A depth camera in the robot's mast watches the floor ahead. It has to look 25° downward through the middle of a window, and must hold that angle without being set by the fitter.

Datum: the front face of the mast's front post, at the height of the window's centre. The window's inner face is 50 mm ahead. The post is a 30 mm slotted profile that takes M5 nuts at any height below the datum.

The camera is 90 mm long, lying level, 25 high and 25 deep, with two M3 threads in its back, 45 mm apart. With its dust hood it weighs about 0.1 kg. A fan fills the space from 27 mm ahead of the post outward, starting 50 mm below the datum.

One per robot, 100 a year.

The angle is fixed, so a single bend can hold it and there is nothing to adjust. I cut the bracket from 2 mm 5052 sheet, which folds without cracking and is ample for 0.1 kg.

The bend lies 14 mm below the datum. Below it, a flat leg lies on the post with two M5 screws 24 mm apart, so it can't swing. The leg runs down behind the fan and takes little of the 27 mm there.

Above the bend, the arm leans out 25° and is 46 mm long. The camera's holes are 34 mm up it. That puts the camera's front about 11 mm behind the window at its middle, and its axis passes through the window's centre.

The bracket is 61 mm wide, which leaves 6.3 mm of metal beyond each of the 3.4 mm camera holes.

CAD program (build123d, mm):

```python
"""Forward bracket. The origin is its knee, on the front post; the upper arm leans out, so that the camera looks down."""

import math
from build123d import *

FORWARD_TILT = 25
FORWARD_ARM = 34
FORWARD_SCREWS = (-18, -42)
SHEET = 2
DEPTH_SCREW_PITCH = 45
CLEAR = {3: 3.4, 4: 4.5, 5: 5.5, 6: 6.6, 8: 9}
Y = Vector(0, 1, 0)
Z = Vector(0, 0, 1)


def sin(angle):
    return math.sin(math.radians(angle))


def cos(angle):
    return math.cos(math.radians(angle))


def facing(at, normal, x_dir=None):
    """A place whose z is the normal; its x is level unless it is given."""
    return Plane(at, x_dir=x_dir or Z.cross(Vector(normal)), z_dir=normal).location


DEPTH_HOLES = [Pos(0, s * DEPTH_SCREW_PITCH / 2) for s in (-1, 1)]
FORWARD_SEAT = Rot(-FORWARD_TILT, 0, 0) * facing((0, SHEET, FORWARD_ARM), Y, -Z)


def bent_section(points, t):
    """The section of a bent sheet: one skin runs through the points, the metal lies to their left, and each inside radius is t."""
    skin = [Vector(p) for p in points]
    normals = [Z.cross(b - a).normalized() for a, b in zip(skin, skin[1:])]
    pairs = list(zip(normals[:1] + normals, normals + normals[-1:]))
    other = [p + (m + n) * (t / (1 + m.dot(n))) for p, (m, n) in zip(skin, pairs)]
    with BuildSketch() as section:
        Polygon(*skin, *other[::-1], align=None)
        for p, q, (m, n) in list(zip(skin, other, pairs))[1:-1]:
            outside, inside = (p, q) if m.cross(n).Z > 0 else (q, p)
            fillet(section.vertices().sort_by_distance(inside)[0], t)
            fillet(section.vertices().sort_by_distance(outside)[0], 2 * t)
    return section.sketch


arm = FORWARD_ARM + 12
with BuildPart() as bracket:
    with BuildSketch(Plane.YZ):
        add(bent_section([(arm * sin(FORWARD_TILT), arm * cos(FORWARD_TILT)), (0, 0), (0, FORWARD_SCREWS[1] - 10)], SHEET))
    extrude(amount=DEPTH_SCREW_PITCH / 2 + 8, both=True)
    with Locations(*[facing((0, 0, z), Y) for z in FORWARD_SCREWS]):
        Hole(CLEAR[5] / 2, 2 * SHEET)
    with Locations(*[FORWARD_SEAT * hole for hole in DEPTH_HOLES]):
        Hole(CLEAR[3] / 2, 2 * SHEET)

result = bracket.part
```
